- Closes the wet propeller end of an underwater motor, carries one bearing and seals the shaft.
- Datum: the housing's end face; plus is into the housing.
- Housing: 77 mm outside. Bore 71.5 mm to +7, then a cone to 70 mm at +9.8. Four holes for countersunk M3 screws at +4.5, 90° apart.
- The stator, 70 mm across, must be stopped at +24. Its windings, 64 mm across, reach back to +19.
- Bearing 6001 (12 x 28 x 8): its outer end is at -14. A shim ring 20 x 28 x 1 lies behind it, with 0.1 mm of end float.
- Two lip seals 11 x 22 x 7 run on an 11 mm shaft, outside the bearing.
- An O-ring 67 x 2 seals in the 70 mm bore.
- Thrust outward: 200 N, when running astern.
- Intake water flows along the outside toward the propeller, and cools it.
- Sea water at 1 m depth. 1,000 a year.

Bearing, seals and housing must share one axis, so the cap is one piece, turned from 6061-T6 bar. It is anodised against sea water, and only the bearing's seat, which stays dry, is masked. The seals' seat, the spigot and the O-ring's groove get wet, so they are anodised too, and turned to allow for the layer.

Outside, it narrows from 77 mm at the housing to 28 mm at the shaft, 32 mm further out, to lead the water to the propeller.

Inside, the bearing's seat ends at a shoulder with a 19 mm bore, which takes the outward thrust through the shim. Beyond it, one 22 mm seat 14.5 mm long holds both seals.

The spigot has two steps, to suit the housing. The wide one holds the four M3 threads, 6.5 mm deep and blind. The O-ring lies further in, at +12.5, so the screw holes stay on its wet side. Its groove has a root of 66.9 mm, which squeezes the 2 mm ring to 1.55. In the wide mouth the ring passes the screw holes without being cut.

The spigot ends in a rim 2 mm thick and 8 mm long, which stops the stator at +24 and clears its windings.

The part in CadQuery (millimetres):

```python
"""Tail cap. The housing's end face, the brief's datum, lies at z = 159 (POD_AT); +Z points into the housing."""

import cadquery as cq

POD_D = 77
POD_BORE = 70
POD_MOUTH = 71.5
MOUTH_L = 7
POD_PLAY = 0.06
TAIL_AT = 127
POD_AT = 159
POD_END = 243
CAP_SPIGOT, CAP_SCREW_IN, CAP_TAP, CAP_SCREWS, TAIL_ROOM, LIP_BORE = 16, 4.5, 6.5, range(45, 360, 90), 46, 19
RING_IN = 12.5
RING_GROOVE = 2.8
RING_ROOT = 66.9
STACK_AT = 183
STATOR_RIM = 2
BEARING = (12, 28, 8)
BEARINGS_AT = (145, 229)
SHIM, END_FLOAT = (20, 28, 1), 0.1  # DIN 988; the cap's shoulder takes the outward thrust through it
SEAL, SEALS_AT = (11, 22, 7), (134.5, 141.5)  # their tracks are smaller than the bearing's seat
PROP_HUB = 34


def radial(angle, radius, z):
    """A place on a round piece, with its Z axis pointing outward."""
    return cq.Location((0, 0, 0), (0, 0, 1), angle) * cq.Location((radius, 0, z), (0, 1, 0), 90)


def turned(profile):
    """A solid of revolution from (radius, z) points."""
    return cq.Workplane("XZ").polyline(profile).close().revolve(360, (0, 0, 0), (0, 1, 0))


PITCH = {3: 0.5, 4: 0.7, 5: 0.8, 6: 1, 8: 1.25, 16: 1.5}


def tapped(thread, depth):
    """A blind tapped hole: the drill runs three pitches further, and leaves its point."""
    core, drilled = (thread - PITCH[thread]) / 2, depth + 3 * PITCH[thread]
    return turned([(0, 1), (thread / 2, 1), (thread / 2, -depth), (core, -depth), (core, -drilled), (0, -drilled - 0.6 * core)])


CAP_STATIONS = (POD_AT + CAP_SCREW_IN, POD_END - CAP_SCREW_IN)


def spigot(face, way, end):
    """A cap's stepped spigot with its O-ring groove, from the housing's face inward."""
    wide, r, step, ring = (POD_MOUTH - POD_PLAY) / 2, (POD_BORE - POD_PLAY) / 2, face + way * MOUTH_L, face + way * RING_IN
    a, b = ring - way * RING_GROOVE / 2, ring + way * RING_GROOVE / 2
    return [(wide, face), (wide, step), (r, step + way * (wide - r)), (r, a), (RING_ROOT / 2, a), (RING_ROOT / 2, b), (r, b), (r, end - way * 0.5), (r - 0.5, end)]


def tail_outside():
    return [(PROP_HUB / 2 - 3, TAIL_AT), (PROP_HUB / 2 + 2, TAIL_AT + 8), (POD_D / 2, POD_AT - 4), (POD_D / 2, POD_AT), *spigot(POD_AT, 1, STACK_AT)]


SHIM_AT = BEARINGS_AT[0] - END_FLOAT - SHIM[2]


def tail_inside():
    """From the stator's shoulder aft: rooms for the windings and the shaft, the bearing seat, and the seat of both seals."""
    seat, room = BEARING[1] / 2, BEARINGS_AT[0] + BEARING[2] + 2
    return [(POD_BORE / 2 - STATOR_RIM, STACK_AT), (POD_BORE / 2 - STATOR_RIM, POD_AT + CAP_SPIGOT), (TAIL_ROOM / 2, POD_AT + CAP_SPIGOT), (TAIL_ROOM / 2, room),
            (seat + 0.5, room), (seat, room - 0.5), (seat, SHIM_AT), (LIP_BORE / 2, SHIM_AT), (LIP_BORE / 2, SEALS_AT[1]), (SEAL[1] / 2, SEALS_AT[1]),
            (SEAL[1] / 2, TAIL_AT + 1), (SEAL[1] / 2 + 0.35, TAIL_AT)]


cap = turned(tail_outside() + tail_inside())
for a in CAP_SCREWS:
    cap = cap.cut(tapped(3, CAP_TAP).val().moved(radial(a, POD_MOUTH / 2, CAP_STATIONS[0])))

result = cap
```
